The front caster of a 3 kg floor robot needs its swivel pin. Heights are from the lower end of the plastic bearing boss on the robot, up positive.

The boss has a 4.15 mm bore, 10 mm long. Below it the caster's plastic fork has a 3.92 mm hole from -0.1 down to -5.8, where its roof ends. The pin must be fast in the fork and turn in the boss. It goes in from below. The caster's roller turns just under the fork's roof, and its crown reaches up to -8. Above the boss a standard 3.2 mm E-clip, 0.6 thick, keeps the caster from falling out when the robot is lifted.

Worst load: the robot drives the roller against a sill with 25 N, 16 mm below the boss. It sees damp floors and dust. 50,000 a year.

Bending decides the material. At the lower end of the boss the moment is 25 N x 16 mm = 400 N mm, and on a 4 mm pin that is 400 / 6.28 = 64 MPa. Mild steel carries this easily, so I use C10C, headed from wire with hardly any waste and zinc plated against damp.

The shank is 4 mm throughout: 0.08 mm of press in the fork's hole, 0.15 mm of play in the boss. A head 7 mm across bears under the fork's roof, so lifting the robot can't pull the pin through. It is only 1.4 mm thick and ends at -7.2, which keeps it 0.8 mm above the roller's crown.

The clip's groove is rolled to 3.2 mm, from 10.15 to 10.8. It lies above the boss, where there is no bending. The top end is chamfered to find the bore.

The model, in CadQuery:

```python
"""Caster stem. z = 0 is the floor, and the boss's lower end is at z = 24."""

import cadquery as cq

CASTER_BOSS_TOP = 34
FORK_ROOF = 18.2
STEM_D = 4

STEM_HEAD, STEM_GROOVE, STEM_TOP = (7, 1.4), 3.2, CASTER_BOSS_TOP + 2.6
STEM_GROOVE_Z = (CASTER_BOSS_TOP + 0.15, CASTER_BOSS_TOP + 0.8)


def stem_profile():
    r, head_r, foot = STEM_D / 2, STEM_HEAD[0] / 2, FORK_ROOF - STEM_HEAD[1]
    return [(0, foot), (head_r - 0.3, foot), (head_r, foot + 0.3), (head_r, FORK_ROOF), (r + 0.2, FORK_ROOF), (r, FORK_ROOF + 0.2), (r, STEM_TOP - 0.4), (r - 0.4, STEM_TOP), (0, STEM_TOP)]


groove = (
    cq.Workplane("XY", origin=(0, 0, STEM_GROOVE_Z[0]))
    .circle(STEM_D)
    .circle(STEM_GROOVE / 2)
    .extrude(STEM_GROOVE_Z[1] - STEM_GROOVE_Z[0])
)

stem = (
    cq.Workplane("XZ")
    .polyline(stem_profile())
    .close()
    .revolve(360, (0, 0, 0), (0, 1, 0))
    .cut(groove)
)

result = stem
```
